Background: a robot arm stands on a steel frame inside a vehicle's cabinet. The rearmost beam under the arm needs a support near each end.

- Datum: the top of the cabinet's floor, a 6 mm mild steel plate.
- The beam is a 40 x 40 mm mild steel tube with its underside 308 mm above the floor. It is 557 mm long, and the supports stand 252 mm to each side of its middle.
- Each support takes up to 2.3 kN downwards, and 1 kN upwards when the arm reaches forward.
- The arm's aim depends on this frame, so the support may not work loose.
- The cabinet is dry, and the frame is painted as a whole.
- Yearly need: 200.

This is a short strut between two flat steel faces. Square tube of 40 x 40 x 3 mm, sawn square to 308 mm, is enough. It has about 430 mm² of section, so 2.3 kN gives 5 MPa, and at this length buckling is no concern.

The outside matches the beam's 40 mm width, and the same stock can serve for both. A smaller tube would carry the load too, but would save little and stand on a smaller foot.

Welded at both ends, it takes the upward pull as well and can't work loose. Mild steel suits the weld and the frame's paint. There are no holes, because nothing else is fixed to it; the saw cut is the only operation before welding.

The model, in CadQuery:

```python
"""Rear post, drawn about its own axis and at its height in the vehicle: the top of the cabinet's floor is z = 388."""

import cadquery as cq

CABINET_Z = 382
DECK_Z = 756
FLOOR_T = 6
TUBE = 40
TUBE_WALL = 3
BEARER_H = 20
FLOOR_TOP = CABINET_Z + FLOOR_T
FRAME_TOP = DECK_Z - BEARER_H
TUBE_R = 1  # inside a corner


def tube(size, start, end, wall=TUBE_WALL):
    length = end - start
    outside = (
        cq.Workplane("XY", origin=(0, 0, start))
        .rect(size[0], size[1])
        .extrude(length)
        .edges("|Z")
        .fillet(TUBE_R + wall)
    )
    inside = (
        cq.Workplane("XY", origin=(0, 0, start))
        .rect(size[0] - 2 * wall, size[1] - 2 * wall)
        .extrude(length)
        .edges("|Z")
        .fillet(TUBE_R)
    )
    return outside.cut(inside)


result = tube((TUBE, TUBE), FLOOR_TOP, FRAME_TOP - TUBE)
```
